- Last gear of a juicer's drive. It turns the reaming shaft and slides with it.
- Datum: shaft axis; z 0 is the top of the driving gear's large wheel, which the part must not touch.
- Driver: nylon, 14 teeth, module 1, 20°, profile shift +0.3, teeth from z 0 to 8, axis 34.5 away. Reduction wanted: 3.9 to 1.
- Travel: 3 mm down when the user presses, and up to 1.5 mm more for sag. It drives only from about half way down.
- Shaft: 5.5 mm knurled seat from z 3 to 17, under a 5.9 mm shoulder.
- From below, a spring (bore 11) pushes an M10 washer (bore 10.5, outside 20) up to z 7 with 6 to 11 N. At rest a fixed ring, radius 11 to 12.6, stops the part at z 9.2.
- Room: radius 29.5 up to z 12.5; above that a bore of radius 10.6. Below z 0, the large wheel comes within 17.1 of the shaft axis, and a fixed boss under the hub ends at z −2.3.
- 1.2 N m at stall, either way; greased. Tooth faces at most 8 mm. 200,000 a year.

A centre distance of 34.5 mm and module 1 leave 69 teeth to share, so this gear has 55. Its profile shift of −0.3 matches the driver's +0.3. The tips reach 56.4 mm across, inside the 59 mm room.

It is moulded in acetal, which runs well against the nylon driver. The teeth are 7 mm wide and start at z 4.5 at rest, which leaves the whole travel free above the wheel. Half way down, where the drive starts, they overlap the driver by 5 mm; fully pressed, by 6.5 mm. The stall load there is 1.2 / 0.0275 = 44 N.

A 2.2 mm web joins a thin rim to the hub, so no section is thick enough to sink and spoil the teeth. The web sits exactly between washer and stop ring.

The hub is 14 mm long and grips the knurl with 0.08 mm of interference. Its lower end is a 10.2 mm spigot that centres washer and spring.

CAD program (FreeCAD, mm):

```python
"""Output gear. Here z 0 is the underside of the teeth, which at rest is z 4.5 in the brief."""

import FreeCAD as App
import Part
from FreeCAD import Vector
from math import acos, cos, degrees, pi, radians, sin, tan

DRAFT = 0.6
STROKE, OVERRUN = 3, 1.5  # the cone's travel, and the room beyond it for sag and tolerances
OUTPUT_TEETH = 55
SLOW_M = 1
SHIFT = 0.3
BACKLASH = 0.15
Z_PLATE = 38
Z_IDLER = Z_PLATE + 0.8
WHEEL_H = 5.5
WEB_T = 2.2
Z_OUTPUT, OUTPUT_H, HUB_D, HUB_LOW, HUB_H = Z_IDLER + WHEEL_H + STROKE + OVERRUN, 7, 10.2, -1.5, 12.5
Z_WEB = Z_OUTPUT + 2.5
GEAR_SEAT_D = 5.5
GRIP = 0.08


def polar(r, angle):
    return Vector(r * cos(radians(angle)), r * sin(radians(angle)), 0)


def lean(height, angle=DRAFT):
    return abs(height) * tan(radians(angle))


def post(d, root, tip, draft=DRAFT):
    """A drafted boss or core pin along z, d across at its tip."""
    return Part.makeCone(
        d / 2 + lean(tip - root, draft), d / 2, abs(tip - root), Vector(0, 0, root), Vector(0, 0, tip - root)
    )


def spline(points):
    curve = Part.BSplineCurve()
    curve.interpolate(points)
    return curve.toShape()


def teeth(module, count, shift):
    """A 20 degree involute gear with round roots and a tooth on +x."""
    pitch, press = module * count / 2, radians(20)
    base, root = pitch * cos(press), pitch - module * (1.25 - shift)
    radii = [root + module * (0.25 + k * 0.4) for k in range(6)]  # up the flank, to the tip

    def half(r):
        roll = acos(min(base / r, 1))
        return degrees((pi / 2 + 2 * shift * tan(press) - BACKLASH / 2) / count + tan(press) - press - tan(roll) + roll)

    edges = []
    for at in (k * 360 / count for k in range(count)):
        up, down = ([polar(r, at + side * half(r)) for r in radii] for side in (-1, 1))
        following = polar(radii[0], at + 360 / count - half(radii[0]))
        edges += [
            spline(up),
            Part.LineSegment(up[-1], down[-1]).toShape(),
            spline(down[::-1]),
            Part.Arc(down[0], polar(root, at + 180 / count), following).toShape(),
        ]
    return Part.Face(Part.Wire(edges))


rim, web = SLOW_M * (OUTPUT_TEETH - 8) / 2, Z_WEB - Z_OUTPUT
gear = teeth(SLOW_M, OUTPUT_TEETH, -SHIFT).extrude(Vector(0, 0, OUTPUT_H))
gear = gear.cut(post(2 * rim, 0, web, 2))
gear = gear.cut(post(2 * rim, OUTPUT_H, web + WEB_T, 2))
gear = gear.fuse(post(HUB_D, web, HUB_LOW))
gear = gear.fuse(post(HUB_D, web, HUB_H))
bore = Part.makeCylinder((GEAR_SEAT_D - GRIP) / 2, 4 * HUB_H, Vector(0, 0, -2 * HUB_H))
result = gear.cut(bore).removeSplitter()
Part.show(result)
```
